A drone's 19 mm wide camera hangs between two upright holders, and this is one of them. It stands between a floor and a roof, each 2.5 mm thick, which pillars keep 25 mm apart. Take the centre of the floor slot, on the floor's top face, as datum, with x towards the tail. The slot in the roof is centred at x = 11.5, and both slots measure 8.6 x 2.6 mm. The camera's M2 screw, which is both pivot and friction clamp, passes at x = -2.5, 12.5 mm up. The camera weighs 9 g, but the holder must not rattle beside motors turning at up to 8,500 rpm. Yearly need: 1,000.

With a 9 g camera, fit matters more than strength. Sheet 2.5 mm thick enters the 2.6 mm slots directly, so a flat routed piece of 6061-T6 does the job, and the same piece serves both sides.

Tabs 8.5 mm long locate it in floor and roof. The shoulders beside them are 25.08 mm apart, 0.04 mm proud at each end, so the two plates nip the holder when the roof is screwed down. A cutter would leave a radius at the root of each tab and hold the shoulders off the plates, so those corners are drilled out at 1.6 mm. The body leans back from the floor slot to the roof slot. The pivot hole is 2.2 mm, free on the M2 screw, so that tightening the screw clamps the camera. Two windows are cut ahead of it.

The part in OpenSCAD (millimetres):

```openscad
// Camera cheek. Drawn flat: y is the height over the deck, which is the floor's top face.
//
// x runs towards the tail, and the centre of the floor slot lies at x = -103.

$fn = 96;

PLATE_T = 2.5;
BAY_H = 25;
M2_HOLE = 2.2;
WINDOW_R = 1.1;
TAB_L = 8.5;
RELIEF_D = 1.6;
CHEEK_NIP = 0.04;  // each shoulder stands so far past the standoffs' ends, and the plates clamp the cheeks
TOP_TAB_X = -91.5;
FOOT_TAB_X = -103;
CHEEK_FRONT = [[-112, -CHEEK_NIP], [-116, 6], [-123, 10.5], [-118.5, 23.5], [-108.5, BAY_H + CHEEK_NIP]];  // x, and height over the deck
CHEEK_BACK = [[-84, BAY_H + CHEEK_NIP], [-84, 22.5], [-94, 17], [-95, 6], [-92, -CHEEK_NIP]];
CHEEK_WINDOWS = [[[-114.5, 9], [-114.5, 17], [-112, 19], [-108.5, 17.5], [-108.5, 13], [-109.5, 9.5], [-112, 7]],
                 [[-120, 10.5], [-118.7, 15], [-116.3, 14.5], [-116.5, 9.5]]];
CHEEK_HOLES = [[-115, 21], [-106, 6.5]];
CAMERA_AT = [-105.5, BAY_H / 2];
eps = 0.01;

// Drilled roots of the two tabs, so that the shoulders seat on the plates.
relief_out = TAB_L / 2 + 0.4;
CHEEK_RELIEFS = [for (at = [[TOP_TAB_X, BAY_H + 0.3], [FOOT_TAB_X, -0.3]], side = [-1, 1])
                 at + [side * relief_out, 0]];

// A face through these corners, all of them rounded.
module rounded(corners, radius) {
    offset(r = -radius) offset(delta = radius)      // inner corners
        offset(r = radius) offset(delta = -radius)  // outer corners
            polygon(corners);
}

module holes(places, d) {
    for (at = places)
        translate([at[0], at[1], -eps])
            cylinder(d = d, h = PLATE_T + 2 * eps);
}

module cheek() {
    difference() {
        linear_extrude(PLATE_T)
            union() {
                rounded(concat(CHEEK_FRONT, CHEEK_BACK), WINDOW_R);
                for (at = [[TOP_TAB_X, BAY_H], [FOOT_TAB_X, 0]])
                    translate(at)
                        square([TAB_L, 2 * PLATE_T], center = true);
            }
        for (window = CHEEK_WINDOWS)
            translate([0, 0, -eps])
                linear_extrude(PLATE_T + 2 * eps)
                    rounded(window, WINDOW_R);
        holes([CAMERA_AT], M2_HOLE);
        holes(concat(CHEEK_HOLES, CHEEK_RELIEFS), RELIEF_D);
    }
}

cheek();
```
